To keep a soft hand glove from turning on the hand under its own weight of about 2 N, this piece runs from the back of the hand through the web between thumb and index finger to the palm. From a datum on the back it carries a fastener patch, 12 × 60 mm, centred at 23.5 mm; it turns 130° round the web at 68 mm and another 50° onto the palm at 121 mm, and joins a wrist tab at 184 mm, 8 mm to the side and turned by 12°. On the back it passes the index finger's keepers on that same side; their feet are 4.3 mm high, and their edges stand 8.4 mm from the line through the datum at 20 mm, and 10.2 mm at 50 mm. It lies on bare skin while thumb and finger close; 30,000 a year are needed.

The load is small; comfort in the web decides the shape. The strap is die-cut in one piece from 2 mm stretch neoprene, so no seam runs across it where it turns.

It is about 217 mm long, which covers the patch at one end and the tab joint at the other. The ends are 22 to 24 mm wide, with rounded corners. At the tab that leaves room for a box of stitches 12 × 27 mm. At the patch it does not: the edge is drawn in there to clear the index finger's keepers by 2 mm, and would come within 0.5 mm of such a box, so the thread would tear out of the cloth. The box at the patch is therefore 8 × 23 mm, centred 7 mm from the datum, which puts the thread 2.5 mm from the strap's edge and 2 mm inside the patch's. The model draws no stitches; it gives this box in a comment. Past the first turn the strap narrows to about 10 mm, so that less cloth is pinched as thumb and index finger close, and it widens again across the palm.

The far end swings to one side to meet the tab at its angle. Cutting that offset into the pattern lets the strap lie flat there; a straight band would pucker. The long edges run in wide curves, since a sharp notch would be where stretched cloth tears.

The model, in build123d:

```python
"""Strap."""

import functools
import math
from typing import NamedTuple
from build123d import *

CLOTH = 2
FOLD_ZONE = 5  # the length of cloth that is drawn bent between two clips
TONGUE, THUMB_TONGUE, THUMB_NECK = 24, 27, 18
TIP_ROLL, TIP_SLOPE, TIP_RADIUS = 9, 83, 4  # so far past the tip cap's middle the tongue turns down to its pocket's floor, at that angle
POCKET_DEPTH, THUMB_POCKET_DEPTH = 24, 25  # at the last clip: 20 and 21 clear there, 13 and 14 under the tip cap
POCKET_MOUTH, THUMB_POCKET_MOUTH, LITTLE_POCKET_MOUTH = -30, -20, -26  # from the last clip: the pockets are 57, 47 and 53 deep
POCKET_FLOOR, POCKET_RISE = 6, 2  # the flat of a pocket's floor, and the degrees by which it rises toward the tip
PITCH = 21.5  # clip to clip, as blown and along the slack cloth
AXIS_H = 12  # the bellows' axis over the cloth
LAND = 11.5
LAND_W = 7.4
FOLDS = 4
ONE_FOLD = 12  # a shared group is bent in its first fold only
BASE, THUMB_BASE, BOWED, CURLED, SHORT_END = (0, 0, 0, ONE_FOLD), (0, 0, 0), (0, 26, ONE_FOLD), (0, 36), (0, 0, 36)
RING = 16.2
CLIP_W = 7
WAIST = 14
FOOT_W, FOOT_H = 18, 4.3  # 3 of the tongue stay free on each side, for the pocket's overedge seam
HORN_HEAD = 5.4
HORN_Z = 6.2
CATCH = 0.6
SLACK = 0.1
SNAP_ROOM = 0.3  # under the toes and under the collar, so that the hooks can pass the horns; the soft land lifts them back
DRAFT = 1


class Crease(NamedTuple):
    """A fold of a flat pattern through (x, y); what lies toward heading (0 is +Y) turns down, or up by a negative angle."""
    x: float
    y: float
    heading: float
    angle: float
    radius: float

    @property
    def frame(self):
        return Pos(self.x, self.y) * Rot(0, 0, self.heading)

    @property
    def width(self):
        return math.radians(abs(self.angle)) * (self.radius + CLOTH / 2)

    def move(self, share=1):
        """Takes the flat cloth at that share of the fold's width to its folded place."""
        depth = self.radius + CLOTH if self.angle > 0 else -self.radius
        roll = Pos(0, -self.width / 2, -depth) * Rot(-self.angle * share, 0, 0) * Pos(0, self.width * (0.5 - share), depth)
        return self.frame * roll * self.frame.inverse()

    def at(self, y):
        """The point of a lengthwise crease at y."""
        return (self.x + (y - self.y) / math.tan(math.radians(self.heading)), y)


def facet(creases):
    """Where the flat cloth beyond these creases lies."""
    return functools.reduce(lambda place, crease: place * crease.move(), creases, Location())


ULNAR = [Crease(-35.5, 0, 93, 90, 2), Crease(-44.2, 0, 93, -90, 2), Crease(-78.5, 0, 110, 120, 4), Crease(-105.7, 0, 110, 60, 12)]
RADIAL = [Crease(43.5, 0, -110, 80, 2.5), Crease(52.4, 0, -110, -33, 3), Crease(81.4, 0, -110, 133, 5)]


class Digit(NamedTuple):
    """A row of clips on the flat pattern: the folds that lead to it, its base cuff, the stretches of its bellows, and its last clip on the hand."""
    creases: list
    x: float
    y: float
    heading: float
    stretches: list
    root: int = 2

    @property
    def bends(self):
        return sum((stretch[1:] for stretch in self.stretches[1:]), self.stretches[0])

    @property
    def joints(self):
        """The clip behind each joint."""
        return [self.root + 2 * n for n in range(len(self.stretches))]

    def flat(self, clip=0):
        return Pos(self.x, self.y) * Rot(0, 0, self.heading) * Pos(0, clip * PITCH)

    def point(self, clip, across, along=0):
        return tuple((self.flat(clip) * Pos(across, along)).position)[:2]

    def span(self, group):
        """The length of that group's bent folds."""
        return (PITCH - LAND_W) / (FOLDS if self.bends[group] == ONE_FOLD else 1)

    def folds(self, first, last):
        return [cross_fold(*self.point(k, 0, (LAND_W + self.span(k)) / 2), self.heading, self.bends[k]) for k in range(first, last) if self.bends[k]]

    def cloth(self, clip):
        """Where the flat pattern lies at that clip."""
        return facet(self.creases + self.folds(0, clip))

    def station(self, clip):
        return self.cloth(clip) * self.flat(clip)


def cross_fold(x, y, heading, angle):
    return Crease(x, y, heading, angle, FOLD_ZONE / math.radians(angle) - CLOTH / 2)


LONG = [BASE, BOWED, CURLED]
DIGITS = {
    "Little": Digit(ULNAR[:2], -54.5, -22, 3.5, [BASE, SHORT_END]),
    "Ring": Digit([], -23, -9, 3, LONG),
    "Middle": Digit([], 0, 0, 0, LONG),
    "Index": Digit([], 24, -13, -2.5, LONG),
    "Thumb": Digit(RADIAL[:2], 43.5, -55.5, -22.5, [THUMB_BASE, BOWED, CURLED], root=1),
}
LITTLE, RING_FINGER, MIDDLE, INDEX, THUMB = DIGITS.values()
LINK = Digit([], 0, 0, 0, [BOWED[1:]])  # the two fold groups of a digit's middle link, on their own


class Tip(NamedTuple):
    """A digit's last two fold groups, on their own, and the pocket under them."""
    width: float
    depth: float
    mouth: float
    bends: tuple = (BOWED[-1], CURLED[-1])

    @property
    def row(self):
        return Digit([], 0, 0, 0, [self.bends])

    @property
    def roll(self):
        return Crease(0, 2 * PITCH + TIP_ROLL, 0, TIP_SLOPE - self.bends[1] - POCKET_RISE, TIP_RADIUS)

    @property
    def floor(self):
        """The middle of the pocket's floor, outside, under the last clip."""
        return self.row.station(1) * Pos(0, 0, -self.depth) * Rot(POCKET_RISE, 0, 0)


FINGER_TIP, THUMB_TIP = Tip(TONGUE, POCKET_DEPTH, POCKET_MOUTH), Tip(THUMB_TONGUE, THUMB_POCKET_DEPTH, THUMB_POCKET_MOUTH)
LITTLE_TIP = Tip(TONGUE, POCKET_DEPTH, LITTLE_POCKET_MOUTH, SHORT_END[1:])
BACK_SEAM = [(-34, 27.5), (12, 26.5), (39, 23)]  # the zigzag seam between black and orange
WEBS, WEB_R = {"Ring": (-13.5, 66), "Index": (13.5, 67)}, 1.5  # where each finger parts from the middle one
THUMB_ROOT = [THUMB.point(1, side * THUMB_NECK / 2) for side in (1, -1)]
THUMB_SEAM = [THUMB.point(3, side * THUMB_TONGUE / 2) for side in (1, -1)]
LITTLE_SEAM = [LITTLE.point(2, across) for across in (FOOT_W / 2, -TONGUE / 2)]
WRIST_EDGE = [(-86, -106, 4), (-52, -82, 40), (10, -84, 40), (52, -99, 40), (84, -121, 4)]
RADIAL_EDGE = [(118, -78, 6), (84, -47, 60), THUMB_ROOT[0]]
WEB_EDGE = [THUMB_ROOT[1], (41, -22, 6), (47, 12, 12), BACK_SEAM[-1]]
ULNAR_EDGE = [LITTLE_SEAM[1], (-72, 0, 25), (-100, -32, 60), (-118, -64, 6)]
WRAP = [*WRIST_EDGE, *RADIAL_EDGE, *WEB_EDGE, *BACK_SEAM[-2::-1], LITTLE.point(2, TONGUE / 2), *ULNAR_EDGE]
TAB_L, TAB_W = 54, 36
TAB_PATCH = (24, 18)
STRAP_PATCH = (12, 60)  # sewn on with a box of stitches 8 x 23 about (0, 7), which keeps the thread 2.5 from the strap's drawn-in edge
PATCH_R = 3
STRAP_FOLDS = [Crease(0, 68, -10, 130, 4), Crease(0, 120.6, -10, 50, 6)]
STRAP_OUTLINE = [(-14, -13, 10), (8, -13, 10), (14, 56, 30), (6, 80, 30), (9, 134, 60), (-1, 206, 11), (-24, 201, 11), (-6, 132, 60), (-3, 80, 20), (-8, 58, 20),
                 (-6, 18, 12), (-14, 4, 12)]
GUARD_OUTLINE = [(2, 55, 1), (8, 59, 3), (13, 56, 1), (12, 66), (6, 84), (10, 136), (7, 152, 2), (-13, 149, 2), (-7, 134), (-3, 84), (-7, 68), (-3, 62)]


def outer_layer(creases):
    """The folds of a second layer of cloth that lies on these."""
    shift, folds = Vector(), []
    for crease in creases:
        outer = crease._replace(radius=crease.radius + CLOTH)
        gain = Vector(0, outer.width - crease.width).rotate(Axis.Z, crease.heading)
        folds.append(outer._replace(x=crease.x + shift.X + gain.X / 2, y=crease.y + shift.Y + gain.Y / 2))
        shift += gain
    return folds


def strip_side(digit, side, web=None):
    """One edge of a knuckle strip, toward the fingertip: along its neighbour to the web, then free."""
    edge = side * TONGUE / 2
    end = digit.point(digit.joints[1], edge)
    if web is None:
        return [digit.point(digit.root, edge), end]
    across = (web[0] - digit.point(digit.root, 0)[0]) / math.cos(math.radians(digit.heading))
    return [digit.point(digit.root, across), web, (*digit.point(0, edge, web[1] + WEB_R - digit.y), WEB_R), end]


def thumb_side(side):
    """One edge of the thumb's black strip, which widens from the wrap to the zigzag seam."""
    return [THUMB_ROOT[side < 0], (*THUMB.point(2, side * THUMB_NECK / 2), 20), THUMB_SEAM[side < 0]]


class Pattern(NamedTuple):
    """A piece of cloth as it is cut: its outline, chains of folds, a point that stays flat, and its overstitched edges."""
    outline: list
    chains: list = []
    base: tuple = (0, 0)
    hems: list = []


def knuckle_strip(digit, left, right):
    return Pattern(right + left[::-1], [digit.folds(digit.root, digit.joints[1])], digit.point(digit.root, 0, 1), [right[-3:], left[::-1][:3]])


def finger_strip(digit, left_web=None, right_web=None):
    return knuckle_strip(digit, strip_side(digit, -1, left_web), strip_side(digit, 1, right_web))


def link_strip(width):
    left, right = ([LINK.point(k, side * width / 2) for k in (0, 2)] for side in (-1, 1))
    return Pattern(right + left[::-1], [LINK.folds(0, 2)], (0, 1), [right, left[::-1]])


def roof(tip):
    """The underside of the cloth over a pocket, from the mouth to below the floor: points over the floor, and their y on the tongue."""
    place, marks = Location(), [(Location(), -PITCH / 2)]
    for crease in (*tip.row.folds(0, 2), tip.roll):
        marks += [(place * crease.move(share), crease.y + crease.width * (share - 0.5)) for share in (0, 0.5, 1)]
        place *= crease.move()
    return [((tip.floor.inverse() * place * Pos(0, y, -CLOTH)).position, y) for place, y in (*marks, (place, 4 * PITCH))]


def roof_at(tip, height):
    """Where the tongue's rolled tip comes down to that height: the y over the floor, and on the tongue."""
    (a, start), (b, end) = next(pair for pair in zip(roof(tip), roof(tip)[1:]) if pair[1][0].Z < height)
    share = (a.Z - height) / (a.Z - b.Z)
    return a.Y + (b.Y - a.Y) * share, start + (end - start) * share


def tongue(tip, clip=1):
    """The last of a digit's cloth, from the clip behind its last joint."""
    start, end, edge, corner = clip * PITCH, round(roof_at(tip, 0)[1], 1), tip.width / 2, (tip.width - POCKET_FLOOR) / 2
    outline = [(edge, start), (edge, end, corner), (-edge, end, corner), (-edge, start)]
    return Pattern(outline, [[*tip.row.folds(clip, 2), tip.roll]], (0, start + 1), [outline])


def pocket(tip):
    """A sleeve under the last two bones, finger-high to its end; its rim follows the tongue, whose rolled tip closes it."""
    radius = (tip.width - POCKET_FLOOR) / 2 - CLOTH
    fold = Crease(0, 0, -90, 90, radius)
    under = [p for p, _ in roof(tip)]
    a, b = next(pair for pair in zip(under, under[1:]) if pair[1].Y > tip.mouth)
    tops = [a + (b - a) * ((tip.mouth - a.Y) / (b.Y - a.Y))] + [p for p in under if p.Y > tip.mouth + 1 and p.Z > radius + CLOTH + 0.5]
    rim = [(POCKET_FLOOR / 2 + fold.width + p.Z - radius - CLOTH, p.Y) for p in tops]
    for share in (1, 0.8, 0.6, 0.4, 0.2, 0):
        height = radius + CLOTH - (radius + CLOTH) * math.cos(share * math.pi / 2)
        rim.append((POCKET_FLOOR / 2 + share * fold.width, roof_at(tip, height + CLOTH / 2 * math.cos(share * math.pi / 2))[0]))
    middle = (POCKET_FLOOR + fold.width) / 2
    return Pattern(rim + [(-x, y) for x, y in rim[::-1]], [[fold._replace(x=middle)], [fold._replace(x=-middle, heading=90)]])


def patch(width, length):
    return Pattern([(sx * width / 2, sy * length / 2, PATCH_R) for sx, sy in ((-1, -1), (1, -1), (1, 1), (-1, 1))])


PATTERNS = {
    "Wrap": Pattern(WRAP, [ULNAR, RADIAL], (0, -30)),
    "Back panel": Pattern([*BACK_SEAM, *[strip_side(digit, side, web)[0] for digit, side, web in (
        (INDEX, 1, None), (INDEX, -1, WEBS["Index"]), (MIDDLE, 1, WEBS["Index"]), (MIDDLE, -1, WEBS["Ring"]), (RING_FINGER, 1, WEBS["Ring"]), (RING_FINGER, -1, None))]], [], (0, 35)),
    "Little strip": finger_strip(LITTLE),
    "Ring strip": finger_strip(RING_FINGER, None, WEBS["Ring"]),
    "Middle strip": finger_strip(MIDDLE, WEBS["Ring"], WEBS["Index"]),
    "Index strip": finger_strip(INDEX, WEBS["Index"]),
    "Thumb strip": knuckle_strip(THUMB, thumb_side(-1), thumb_side(1)),
    "Link strip": link_strip(TONGUE),
    "Thumb link": link_strip(THUMB_TONGUE),
    "Finger tongue": tongue(FINGER_TIP),
    "Little tongue": tongue(LITTLE_TIP, 0),
    "Thumb tongue": tongue(THUMB_TIP),
    "Finger pocket": pocket(FINGER_TIP),
    "Little pocket": pocket(LITTLE_TIP),
    "Thumb pocket": pocket(THUMB_TIP),
    "Wrist tab": Pattern([(-TAB_W / 2, -TAB_W / 2, TAB_W / 2 - 0.5), (TAB_W / 2, -TAB_W / 2, TAB_W / 2 - 0.5), (TAB_W / 2, TAB_L - TAB_W / 2, 2), (-TAB_W / 2, TAB_L - TAB_W / 2, 2)]),
    "Strap": Pattern(STRAP_OUTLINE, [STRAP_FOLDS]),
    "Strap guard": Pattern(GUARD_OUTLINE, [outer_layer(STRAP_FOLDS)], (2, 59)),
    "Tab hooks": patch(*TAB_PATCH),
    "Strap hooks": patch(*STRAP_PATCH),
}


def cut_flat(pattern):
    """The pattern as the die cuts it."""
    with BuildSketch() as flat:
        Polygon(*[corner[:2] for corner in pattern.outline], align=None)
        for x, y, radius in (corner for corner in pattern.outline if len(corner) > 2):
            fillet(flat.vertices().sort_by_distance((x, y, 0))[0], radius)
    return flat.sketch


def band(crease, start, end):
    """All of the flat between two distances from a crease."""
    return crease.frame * Pos(0, (start + end) / 2) * Face.make_rect(600, end - start)


def rolled(flat, crease):
    """The cloth within a fold: lofts through its cross sections, from one corner of the outline to the next."""
    zone = crease.frame.inverse() * (flat & band(crease, -crease.width / 2, crease.width / 2)).face()
    rim = [[edge @ (k / 60) for k in range(61)] for edge in zone.edges()]
    stops = sorted(vertex.Y for vertex in zone.vertices())
    stops = [stops[0]] + [b for a, b in zip(stops, stops[1:]) if b - a > 0.02]
    stops[-1] = crease.width / 2
    lofts = []
    for start, end in zip(stops, stops[1:]):
        count, sections = 2 + math.ceil((end - start) / crease.width * abs(crease.angle) / 12), []
        for k in range(count + 1):
            y = start + (end - start) * k / count
            probe = min(max(y, start + 1e-6), end - 1e-6)
            xs = [a.X + (b.X - a.X) * (probe - a.Y) / (b.Y - a.Y) for edge in rim for a, b in zip(edge, edge[1:]) if (a.Y < probe) != (b.Y < probe)]
            corners = [(min(xs), y, 0), (max(xs), y, 0), (max(xs), y, -CLOTH), (min(xs), y, -CLOTH)]
            sections.append(crease.move(y / crease.width + 0.5) * crease.frame * Wire.make_polygon(corners))
        lofts.append(Solid.make_loft(sections))
    return lofts


def folded(pattern, thickness=CLOTH):
    """The flats and folds of a pattern, each in its place."""
    base, solids = cut_flat(pattern), []
    for chain in filter(None, pattern.chains):
        rest, place = base, Location()
        base = base & band(chain[0], -300, -chain[0].width / 2)
        for k, crease in enumerate(chain):
            if k:
                solids.append(place * Solid.extrude((rest & band(crease, -300, -crease.width / 2)).face(), (0, 0, -thickness)))
            solids += [place * loft for loft in rolled(rest, crease)]
            rest, place = rest & band(crease, crease.width / 2, 300), place * crease.move()
        solids.append(place * Solid.extrude(rest.face(), (0, 0, -thickness)))
    return Solid.extrude(base.face(), (0, 0, -thickness)).fuse(*solids, tol=1e-3) if solids else Solid.extrude(base.face(), (0, 0, -thickness))


def both_sides(half):
    return [*half, *[(-x, z) for x, z in half[::-1]]]


def arch(diameter):
    """A clip's section: a ring over the land, on two legs whose hooks catch under the horns."""
    hook, leg, toe = HORN_HEAD - CATCH, HORN_HEAD + SLACK, FOOT_H + SNAP_ROOM
    with BuildSketch(Plane.XZ) as sketch:
        with Locations((0, AXIS_H)):
            Circle(diameter / 2)
            Rectangle(WAIST, AXIS_H - toe, align=(Align.CENTER, Align.MAX))
            Circle(LAND / 2, mode=Mode.SUBTRACT)
        Polygon(*both_sides([(leg + 0.1, 0), (leg + 0.1, toe), (hook, HORN_Z - 0.5), (hook, HORN_Z), (leg, HORN_Z), (leg, AXIS_H)]), align=None, mode=Mode.SUBTRACT)
    return sketch.sketch


def make_clip():
    """Snaps over the land and onto its keeper. A leg is levered out to take the bellows off, for washing or for a new one."""
    with BuildPart() as clip:
        extrude(arch(RING), amount=CLIP_W / 2, both=True, taper=DRAFT)
    return clip.part


last = {name: len(digit.bends) for name, digit in DIGITS.items()}
clip = make_clip()
name = "Strap"
thickness = CLOTH

shape = folded(PATTERNS[name], thickness)
with BuildPart() as piece:
    add(shape)

result = piece.part
```
